The shin of a small walking robot is a pair of upright plates with drives between them. The drives and a strut carry the leg's load; this piece keeps the plates from spreading or closing at their front edge.

- The plates' inner faces are 34 mm apart. Each plate is 3 mm thick and has a 3.4 mm hole for an M3 x 10 cap screw, in line with the other.
- Each screw clamps with about 2 kN.
- A drive 42 mm in diameter has its axis 12 mm behind and 24 mm below the line of the holes.
- A knee cover of 27.5 mm radius has its axis 26 mm behind and 22 mm above it.
- It is in view and stays dry.
- The leg's cable, four loose cores of up to 1.8 mm, passes between this piece and the drive.
- 200 a year.

Only the length matters closely, because it sets the gap between the plates. A round bar faced to 34 mm does that, and free-cutting steel faces and taps cleanly.

The lower drive is the nearest solid neighbour: its surface lies 5.8 mm from the line of the holes. A 7 mm bar leaves 2.3 mm there and 3.1 mm to the knee cover. The cable's cores must lie side by side in the 2.3 mm, where the thickest has 0.5 mm to spare; an 8 mm bar would leave it none. Round an M3 thread it has 2 mm of wall. On the end face, 6.4 mm outside and 3.4 mm inside, the 2 kN clamp presses with about 87 MPa.

The screws reach 7 mm in after the plate, so each end is threaded 8 mm deep. The two holes leave solid metal between them. Both ends get a 0.3 mm chamfer, so that they sit flat. The bar is blackened, since it shows between the plates and bare steel would rust under fingers.

The part in build123d (millimetres):

```python
"""Shin tie."""

import math
from build123d import *

LEAD = 0.3
PITCH = {2: 0.4, 2.5: 0.45, 3: 0.5, 4: 0.7, 5: 0.8}  # ISO 261 coarse
DRILL_POINT = 140
SHIN_X = 17


def turned(profile):
    """A solid of revolution about z from (radius, z) corners."""
    with BuildPart() as part:
        with BuildSketch(Plane.XZ):
            Polygon(*profile, align=None)
        revolve(axis=Axis.Z)
    return part.part


def tapped(d, depth):
    """A blind thread, drilled three pitches deeper."""
    core, end = (d - PITCH[d]) / 2, depth + 3 * PITCH[d]
    return turned([(0, 0), (d / 2, 0), (d / 2, -depth), (core, -depth), (core, -end), (0, -end - core / math.tan(math.radians(DRILL_POINT / 2)))])


def cut(tool, *places):
    add([place * tool for place in places or [Pos()]], mode=Mode.SUBTRACT)


def tie_profile():
    r = 3.5
    return [(0, SHIN_X), (r - LEAD, SHIN_X), (r, SHIN_X - LEAD), (r, LEAD - SHIN_X), (r - LEAD, -SHIN_X), (0, -SHIN_X)]


with BuildPart() as tie:
    add(turned(tie_profile()))
    cut(tapped(3, 8), Pos(0, 0, SHIN_X), Pos(0, 0, -SHIN_X) * Rot(180, 0, 0))

result = tie.part
```
